Design the finger screw that locks the turning table of a small rotary table while a hole or flat is cut. It presses radially on a ground steel step under the table.

Interfaces, from the table's axis and its underside:
- Step: 64 mm diameter, reaching 5.5 mm below the underside. It runs in a close-fitting bore in the housing, which backs it opposite the screw, so friction holds it on both sides.
- Table above it: 80 mm diameter.
- Housing: a radial M5 thread, 4 mm below the underside, running from 32 to 41.5 mm from the axis.

It must:
- press with about 350 N from the fingers, for 2.2 N m of hold at 0.1 friction, with a screwdriver for more
- free the table within half a turn
- leave the step unmarked
- still unscrew after long use
- be easy to grip beside the table, with oily hands.

We build 1,500 tables a year, with one screw each.

Brass is softer than the steel step, so the screw wears and the step stays smooth. It is turned from C360 bar, 28 mm long.

The tip is a plain dog, 3.5 mm in diameter and 1.5 mm long. With its 0.3 mm chamfer the face is 2.9 mm across and reaches 5.45 mm below the table's underside, so none of it overhangs the 5.5 mm step. A full M5 end would hang over the edge. The load averages 350 N / 6.6 mm² = 53 MPa once the tip has bedded in. The dog is also thinner than the thread's 4.2 mm core, so a slightly spread tip still comes out.

The head is 10 mm across, 10.5 mm long and knurled. Its top stands 1 mm above the table's underside, so it has to stay outside the rim. A 17.5 mm shank puts it 9.5 mm clear, with room for fingertips. A 1 mm slot takes the screwdriver.

The part in CadQuery (millimetres):

```python
"""Lock screw. The origin is the tip's centre, 32 mm from the table's axis and 4 mm below its underside; z runs outward."""

import cadquery as cq

EDGE, BREAK = 0.5, 0.3  # chamfers of turned edges
LOCK_HEAD_D, LOCK_HEAD_L, LOCK_L, LOCK_SLOT = 10, 10.5, 17.5, (1, 1.5)
LOCK_DOG_D, LOCK_DOG_L = 3.5, 1.5  # its whole face bears on the table's step


def rod(d, z0, z1):
    return cq.Workplane("XY", origin=(0, 0, z0)).circle(d / 2).extrude(z1 - z0)


head = rod(LOCK_HEAD_D, LOCK_L, LOCK_L + LOCK_HEAD_L)  # knurled on the lathe, drawn plain
head = head.edges("%CIRCLE").chamfer(EDGE)
shank = rod(5, LOCK_DOG_L, LOCK_L).faces("<Z").edges().chamfer(EDGE)
dog = rod(LOCK_DOG_D, 0, LOCK_DOG_L).faces("<Z").edges().chamfer(BREAK)

slot = (
    cq.Workplane("XY", origin=(0, 0, LOCK_L + LOCK_HEAD_L))
    .rect(2 * LOCK_HEAD_D, LOCK_SLOT[0])
    .extrude(-LOCK_SLOT[1])
)

result = head.union(shank).union(dog).cut(slot)
```
